The right half of a drone's V-tail needs its lower surface. Datum: x outward from the fuselage's centre in the panel's plane, y aft of the wing's leading edge.

- Root at x 126: leading edge y 976, hinge line y 1165. Tip at x 555: leading edge y 1070, hinge line y 1140. The trailing edge is 53 mm behind the hinge line.
- Symmetrical section, about 11% thick at the root and 13% at the tip. It meets the upper skin at the chord plane.
- The control surface begins at x 170 and takes all that lies behind the hinge line.
- A servo hatch needs an opening of 72 x 58 mm, corners 5, centred at x 219.5, y 1111.7 and square to the hinge line. A frame is bonded round it inside.
- Ribs at x 126, 167, 300, 430 and 552; a spar lies 1 to 13 mm ahead of the hinge line. A spruce strip, 1 to 7 mm behind the leading edge from x 129 to 552, backs the seam; both skins are bonded to it.
- Air load 400 Pa.
- Wet grass brushes it on landing. Make 30 a year.

Light weight counts most this far aft, so I want a thin sheet. The widest bay between ribs is 130 mm. As a flat strip, 400 Pa bends a 0.9 mm skin there with about 6 MPa, far below what ABS takes.

The sheet is formed over a shallow tool, about 13 mm deep, and trimmed by router with 0.09 mm left at the seam for glue. Paint on the outside and inside keeps sun and fuel off.

The notch for the control surface starts 0.8 mm ahead of the hinge line, so the skin ends flush with the spar. Its inner corner has a 3 mm radius against cracks.

The hatch's opening is turned 3.3 degrees to lie square to the hinge line. Between it and the notch 18 mm of skin remain. These are bonded to the frame and the spar, so the narrow bridge does not flutter.

The part in CadQuery (millimetres):

```python
"""Right lower tail skin.

x runs toward the left wing here, so this right-hand part lies at negative x; z is up from the chord plane.
"""

import math
import cadquery as cq

Z = cq.Vector(0, 0, 1)
BOND = 0.05  # glue line
HALF_SEAM = 0.09
TAIL_STATIONS = ((126, 976, 1165), (555, 1070, 1140))  # x, leading edge, hinge line
TAIL_THICKNESS = 0.1
TAIL_SPAR = 13
TAIL_FLAP = 53
TAIL_LOWER = 7.3
TAIL_EDGE = 1.1
TAIL_SKIN = 0.9
TAIL_ROOT, TAIL_TIP = TAIL_STATIONS[0][0], TAIL_STATIONS[-1][0]
TAIL_SWEEP = math.degrees(math.atan2(TAIL_STATIONS[0][2] - TAIL_STATIONS[1][2], TAIL_TIP - TAIL_ROOT))
TAIL_NOTCH = 170
HINGE_GAP = 0.8
NOTCH_R = 3
KNUCKLE = 1.5
SERVO_L = 40.4
SERVO_AXIS = 10.1
SERVO_MID = SERVO_AXIS - SERVO_L / 2
LINK = 58
TAIL_SERVO_X = 223
TAIL_SERVO_Z = 4.5
BAY = (72, 58)
BAY_R = 5
BAY_X = -4


def wedge(behind, inset=0.0):
    """Distance of either face from the chord plane so far behind the hinge line."""
    slope = (TAIL_LOWER - TAIL_EDGE) / (TAIL_SPAR + TAIL_FLAP)
    return TAIL_LOWER - slope * (behind + TAIL_SPAR) - inset * math.hypot(1, slope)


def nose_height(station, along):
    """A NACA four-digit section, stretched in height to meet the wedge."""
    _, lead, hinge = station

    def naca(length):
        u = length / (hinge + TAIL_FLAP - lead)
        return 5 * TAIL_THICKNESS * (0.2969 * u ** 0.5 - 0.126 * u - 0.3516 * u ** 2 + 0.2843 * u ** 3 - 0.1015 * u ** 4)
    return naca(along) / naca(hinge - TAIL_SPAR - lead) * wedge(-TAIL_SPAR)


def nose_points(station, inset):
    _, lead, hinge = station
    length = hinge - TAIL_SPAR - lead
    points = [cq.Vector(lead + inset, 0)]
    for k in range(1, 10):
        here, ahead = (cq.Vector(lead + v, nose_height(station, v))
                       for v in (length * (f / 10) ** 2 for f in (k, k - 0.01)))
        points.append(here + (here - ahead).normalized().cross(Z) * inset)
    return points + [cq.Vector(lead + length, wedge(-TAIL_SPAR, inset))]


def hinge_line(x):
    a, b = TAIL_STATIONS
    return a[2] + (b[2] - a[2]) * (x - a[0]) / (b[0] - a[0])


def contour(station, inset):
    """The lower face of the section at a station: its nose curve, its straight rear and their two ends."""
    x, _, hinge = station
    points = [cq.Vector(x, p.x, -p.y) for p in nose_points(station, inset)]
    end = cq.Vector(x, hinge + TAIL_FLAP, -wedge(TAIL_FLAP, inset))
    edges = [cq.Edge.makeSpline(points, parameters=list(range(len(points)))),
             cq.Edge.makeLine(points[-1], end)]
    return edges, points[0], end


def outline(station):
    a, a_start, a_end = contour(station, 0)
    b, b_start, b_end = contour(station, TAIL_SKIN)
    return cq.Wire.assembleEdges(
        a + [cq.Edge.makeLine(a_end, b_end)] + b[::-1] + [cq.Edge.makeLine(b_start, a_start)])


def notch(start):
    """The cut-out for a control surface: behind the trailing edge, at the hinge line, past the tip."""
    past = TAIL_TIP + 20
    rear = hinge_line(start) + TAIL_FLAP + 20
    corner, tip = ((x, hinge_line(x) - HINGE_GAP) for x in (start, past))
    return (
        cq.Workplane("XY", origin=(0, 0, -50))
        .polyline([(start, rear), corner, tip, (past, rear)])
        .close()
        .extrude(100)
        .edges(cq.selectors.NearestToPointSelector((*corner, 0)))
        .fillet(NOTCH_R)
    )


def servo_hub():
    """In the hinge frame: the servo's axis at its ears, one link's length from the hinge."""
    slope = wedge(0) - wedge(1)
    axis_height = wedge(0) + KNUCKLE * math.hypot(1, slope) + BOND
    ahead = math.sqrt(LINK ** 2 - (axis_height - TAIL_SERVO_Z) ** 2)
    return TAIL_SERVO_X - TAIL_NOTCH + ahead * math.sin(math.radians(TAIL_SWEEP)), -ahead


def hatch_opening():
    hub_x, hub_y = servo_hub()
    return (
        cq.Workplane("XY", origin=(TAIL_NOTCH, hinge_line(TAIL_NOTCH), -50))
        .transformed(rotate=(0, 0, -TAIL_SWEEP))
        .center(hub_x + BAY_X, hub_y - SERVO_MID)
        .rect(*BAY)
        .extrude(100)
        .edges("|Z")
        .fillet(BAY_R)
    )


above_seam = (
    cq.Workplane("XY", origin=(0, 900, -HALF_SEAM))
    .box(700, 400, 50, centered=False)
)

skin = (
    cq.Workplane(obj=cq.Solid.makeLoft([outline(s) for s in TAIL_STATIONS], True))
    .cut(above_seam)
    .cut(notch(TAIL_NOTCH))
    .cut(hatch_opening())
)

result = skin.mirror("YZ")
```
